- The output face of a robot joint: it joins the next link to the gear's turning ring, holds a cable tube and closes the grease space.
- Stations run along the axis: link's face at -8.5, gear ring's face at -3.5.
- Gear ring: 54.5 mm across, pilot bore 38, 1 deep. M2.5 threads on a 49 circle, twelve from 0° for the link's screws and four from 45°. Two 2.1 mm pin holes on a 48 circle at 105° and 285°. O-ring groove from 41 to 44 mm diameter.
- Link: two 3 mm pins on the 49 circle, at 15° and 195°.
- Tube: 10.05 mm outside, 8 inside, its end at -7.
- Behind, a fixed toothed sleeve, 35.8 mm across, begins at -2.4. In it a cam and its bearing turn, from -2.3 on, and need grease in front.
- 19 N m in use, 35 N m in a fall.
- 1,000 a year.

Sixteen threads in the gear ring set the torque path: friction under the screws. At the link's face only its own twelve count. At 1 kN each and a friction of 0.15, they hold 12 × 1,000 × 0.15 × 0.0245 = 44 N m against 35.

The plate is 7075-T6, 5 mm thick. Its own four screws sit in recesses 3 mm deep, so M2.5 heads end 0.5 mm below the link's face, with 2 mm of plate under them.

A 37.97 mm pilot centres it. Two pins only clock it, in blind holes that leave 1.3 mm, so they can't come out toward the link. The link's pins have holes of 3.03 mm.

A pocket 3 mm deep, from 14 to 35 mm diameter, holds grease before the cam. The boss left inside it grips the tube over 4.3 mm, against a shoulder.

Pilot and tube seat are turned in one chucking; pocket and holes are milled, then it is anodised.

The part in build123d (millimetres):

```python
"""Output plate."""

import math
from build123d import *

EDGE = -0.2  # in an outline, a negative corner is a chamfer and a positive one a radius
LEAD_IN = -0.3
ROOT = 0.2
SLIP = 0.03  # play of the pilot, and of the holes for the link's pins
REAM_STOCK, REAM_RUN_OUT = 0.1, 0.5  # the drilled hole under a reamed one: so much narrower and deeper
OUTPUT_D, OUTPUT_Z, OUTPUT_T = 54.5, -8.5, 5
OUTPUT_END = OUTPUT_Z + OUTPUT_T
OUTPUT_PCD, OUTPUT_HOLES, OUTPUT_HOLE_D = 49, 12, 2.9
OUTPUT_SCREWS, OUTPUT_SCREW_ANGLE, NOTCH_W, NOTCH_DEPTH = 4, 45, 5.8, 3
LINK_DOWEL_D, LINK_DOWEL_ANGLE, DOWEL_MOUTH_D = 3, 15, 3.6  # two holes that are free for the next link's pins, right through the plate
DOWEL_D = 2
DOWEL_HOLE_L = 3.2
DOWEL_PCD = 48
DOWEL_ANGLE = 105
FACE_RECESS_D, FACE_RECESS = 36, 0.2
PILOT_D, PILOT_L = 38, 0.8
GREASE_D, GREASE_BORE, GREASE_DEPTH, GREASE_R = 35, 14, 3, 1  # pocket in front of the wave generator
TUBE_D = 10
TUBE_BORE = 8
TUBE_Z = -7


def polar(radius, angle):
    return radius * math.cos(math.radians(angle)), radius * math.sin(math.radians(angle))


def bolt_circle(pcd, count, start=0):
    return [polar(pcd / 2, start + 360 * k / count) for k in range(count)]


LINK_POINTS = bolt_circle(OUTPUT_PCD, OUTPUT_HOLES)
OUTPUT_POINTS = bolt_circle(OUTPUT_PCD, OUTPUT_SCREWS, OUTPUT_SCREW_ANGLE)
DOWEL_POINTS = bolt_circle(DOWEL_PCD, 2, DOWEL_ANGLE)
LINK_DOWEL_POINTS = bolt_circle(OUTPUT_PCD, 2, LINK_DOWEL_ANGLE)


def half_section(*outline):
    """The half section of a round piece, from corners (diameter, z) or (diameter, z, corner)."""
    with BuildSketch(Plane.XZ) as sketch:
        with BuildLine():
            Polyline([(p[0] / 2, p[1]) for p in outline], close=True)
        make_face()
        for d, z, corner in (p for p in outline if len(p) == 3):
            vertex = sketch.vertices().sort_by_distance((d / 2, z, 0))[0]
            if corner > 0:
                fillet(vertex, corner)
            else:
                chamfer(vertex, -corner)
    return sketch.sketch


def circles(points, d, z=0, plane=Plane.XY):
    with BuildSketch(plane.offset(z)) as sketch:
        with Locations(*points):
            Circle(d / 2)
    return sketch.sketch


def reamed_holes(points, d, depth, plane):
    """Blind dowel holes that run from the plane against its normal."""
    with BuildPart() as holes:
        extrude(circles(points, d, plane=plane), -depth)
        extrude(circles(points, round(d - REAM_STOCK, 1), plane=plane), -depth - REAM_RUN_OUT)
    return holes.part


OUTPUT_TURNED = [
    (TUBE_BORE, OUTPUT_Z + FACE_RECESS, -0.6), (FACE_RECESS_D - 2 * FACE_RECESS, OUTPUT_Z + FACE_RECESS), (FACE_RECESS_D, OUTPUT_Z),
    (OUTPUT_D, OUTPUT_Z, EDGE), (OUTPUT_D, OUTPUT_END, EDGE), (PILOT_D - SLIP, OUTPUT_END, ROOT),
    (PILOT_D - SLIP, OUTPUT_END + PILOT_L, LEAD_IN), (TUBE_D, OUTPUT_END + PILOT_L, LEAD_IN), (TUBE_D, TUBE_Z, ROOT), (TUBE_BORE, TUBE_Z)]

with BuildPart() as plate:
    revolve(half_section(*OUTPUT_TURNED), Axis.Z)
    with BuildSketch(Plane.XY.offset(OUTPUT_Z)):  # the screws' recesses, open to the rim
        with PolarLocations(OUTPUT_PCD / 2 + NOTCH_W / 2, OUTPUT_SCREWS, OUTPUT_SCREW_ANGLE):
            SlotCenterToCenter(NOTCH_W, NOTCH_W)
    extrude(amount=NOTCH_DEPTH, mode=Mode.SUBTRACT)
    extrude(circles(OUTPUT_POINTS + LINK_POINTS, OUTPUT_HOLE_D, OUTPUT_Z), OUTPUT_T, mode=Mode.SUBTRACT)
    with Locations(*[Location((x, y, OUTPUT_Z), (180, 0, 0)) for x, y in LINK_DOWEL_POINTS]):
        CounterSinkHole((LINK_DOWEL_D + SLIP) / 2, DOWEL_MOUTH_D / 2, counter_sink_angle=90)
    add(reamed_holes(DOWEL_POINTS, DOWEL_D, DOWEL_HOLE_L, Plane.XY.offset(OUTPUT_END)), mode=Mode.SUBTRACT)
    rim = OUTPUT_END + PILOT_L
    revolve(half_section((GREASE_BORE, rim), (GREASE_BORE, rim - GREASE_DEPTH, GREASE_R), (GREASE_D, rim - GREASE_DEPTH, GREASE_R), (GREASE_D, rim)),
            Axis.Z, mode=Mode.SUBTRACT)

result = plate.part
```
